- Carries a motor's rotor and drives the customer's hub: 0.48 N m at 4000 rpm, 1.35 N m at peak, both ways. Positions are from the mounting face, rearwards.
- Hub: 6 mm bore with a set screw; the shaft stands 18 mm out in front.
- Loads in front: 60 N sideways at 10.25 mm from the face, 20 N rearwards along the shaft, and 250 N from a hand at the tip.
- Two ball bearings, 8 mm bore, 7 wide, inner rings 12.2 mm outside, with 8 to 23 µm of internal clearance: from 2 to 9 mm and from 82.5 to 89.5.
- Rotor core, 10 H7 bore, from 18.5 to 68.5; it takes the whole torque.
- Two brass hubs with 10 H7 bores, bonded on, from 14.5 to 18.5 and from 68.5 to 80.
- The rotor runs with a 0.5 mm air gap. Dusty air reaches the front end.

What governs is the hand at the tip. At the 5.7 mm undercut beside the front bearing, 250 N × 19 mm gives 261 MPa, so the shaft is 420 stainless, hardened and tempered to about 32 HRC. The working side load gives only 37 MPa there.

It is turned, then ground between centres, which puts both journals and the output end on one axis. Undercuts 1.1 mm wide let the wheel run out at each shoulder. The journals are 8.004 mm: a light press that does not use up the bearings' clearance.

Between the bearings the shaft is 9.98 mm. That centres the core and the hubs, leaves a glue line for the hubs, and forms a shoulder for each inner ring. A straight knurl, 10.08 mm over its crests and 20 long, sits in the middle of the core's length and bites into its bore to carry the torque.

At the output, a flat 12 mm long and 0.5 deep takes the set screw.

The part in build123d (millimetres):

```python
"""Shaft. z = 0 is the mounting face; the flat looks along +x."""

import math
from build123d import *

FRONT_L, TUBE_L, REAR_L = 16, 59, 17
FRONT_SPIGOT_L, STACK_GAP = 2.2, 0.3  # the front cap's spigot, and the gap from its end to where the rotor core starts
EDGE = 0.4
LEAD_IN = 0.3
DRILL_POINT = 118
BEARING_BORE = 8
BEARING_W = 7
FRONT_SEAT_Z = 2
END_WALL = 1.7
WAVE_GAP = 0.8
SHAFT_D, SHAFT_OUT, SHAFT_CHAMFER = 6, 18, 0.5
CENTRE_D, CENTRE_PILOT_D, CENTRE_DEPTH, CENTRE_ANGLE = 2.65, 1.25, 2.5, 60  # DIN 332 A1.25
FLAT_DEPTH, FLAT_L = 0.5, 12  # for the load's set screw
JOURNAL_D = BEARING_BORE + 0.004  # k5: it takes 6 um on average of the 8 to 23 um that a C3 bearing has
JOURNAL_Z = 1
UNDERCUT_W, UNDERCUT_DEPTH = 1.1, 0.15  # run-out for the grinding wheel
HUB_BORE = 10  # H7 in the core, the balance ring and the bush
BODY_D = HUB_BORE - 0.02  # f7: it centres the core, and the balance ring and the bush are bonded on it
KNURL_D, KNURL_L = HUB_BORE + 0.08, 20  # over the crests of the straight knurl that drives the core
SHEET_T, SHEETS = 0.5, 100  # the stator's steel sheets; the rotor core is as long as all of them together
LENGTH = FRONT_L + TUBE_L + REAR_L
SPIGOT_END_Z = FRONT_L + FRONT_SPIGOT_L
STACK_Z, STACK_L = SPIGOT_END_Z + STACK_GAP, SHEETS * SHEET_T
REAR_SEAT_Z = LENGTH - END_WALL - WAVE_GAP - BEARING_W
SHOULDER_Z, SHAFT_END_Z = FRONT_SEAT_Z + BEARING_W, REAR_SEAT_Z + BEARING_W
UNDERCUTS = ((SHAFT_D, JOURNAL_Z - UNDERCUT_W), (BEARING_BORE, SHOULDER_Z - UNDERCUT_W), (BEARING_BORE, REAR_SEAT_Z))
KNURL_Z = STACK_Z + (STACK_L - KNURL_L) / 2
ON_BASE = (Align.CENTER, Align.CENTER, Align.MIN)


def point_depth(d, angle=DRILL_POINT):
    return d / 2 / math.tan(math.radians(angle / 2))


def half_section(corners):
    """The face to revolve about z, through corners (diameter, z, chamfer); the chamfer may be left off."""
    with BuildSketch(Plane.XZ, mode=Mode.PRIVATE) as sketch:
        with BuildLine():
            Polyline([(d / 2, z) for d, z, *_ in corners], close=True)
        make_face()
        for d, z, *size in corners:
            if size:
                chamfer(sketch.vertices().sort_by_distance((d / 2, z, 0))[0], size[0])
    return sketch.sketch


cone = point_depth(CENTRE_D - CENTRE_PILOT_D, CENTRE_ANGLE)
centre = [(CENTRE_D, 0), (CENTRE_PILOT_D, cone), (CENTRE_PILOT_D, CENTRE_DEPTH), (0, CENTRE_DEPTH + point_depth(CENTRE_PILOT_D))]
with BuildPart() as shaft:
    revolve(half_section([
        *[(d, depth - SHAFT_OUT) for d, depth in reversed(centre)],
        (SHAFT_D, -SHAFT_OUT, SHAFT_CHAMFER), (SHAFT_D, JOURNAL_Z), (JOURNAL_D, JOURNAL_Z, EDGE),
        (JOURNAL_D, SHOULDER_Z), (BODY_D, SHOULDER_Z, LEAD_IN), (BODY_D, REAR_SEAT_Z, LEAD_IN),
        (JOURNAL_D, REAR_SEAT_Z), (JOURNAL_D, SHAFT_END_Z, EDGE),
        *[(d, SHAFT_END_Z - depth) for d, depth in centre]]), Axis.Z)
    with Locations((0, 0, KNURL_Z)):
        Cylinder(KNURL_D / 2, KNURL_L, align=ON_BASE)
    for d, z in UNDERCUTS:
        with BuildSketch(Plane.XY.offset(z)):
            Circle(BODY_D / 2)
            Circle(d / 2 - UNDERCUT_DEPTH, mode=Mode.SUBTRACT)
        extrude(amount=UNDERCUT_W, mode=Mode.SUBTRACT)
    with Locations((SHAFT_D - FLAT_DEPTH, 0, -SHAFT_OUT)):
        Box(SHAFT_D, SHAFT_D, FLAT_L, align=ON_BASE, mode=Mode.SUBTRACT)

result = shaft.part
```
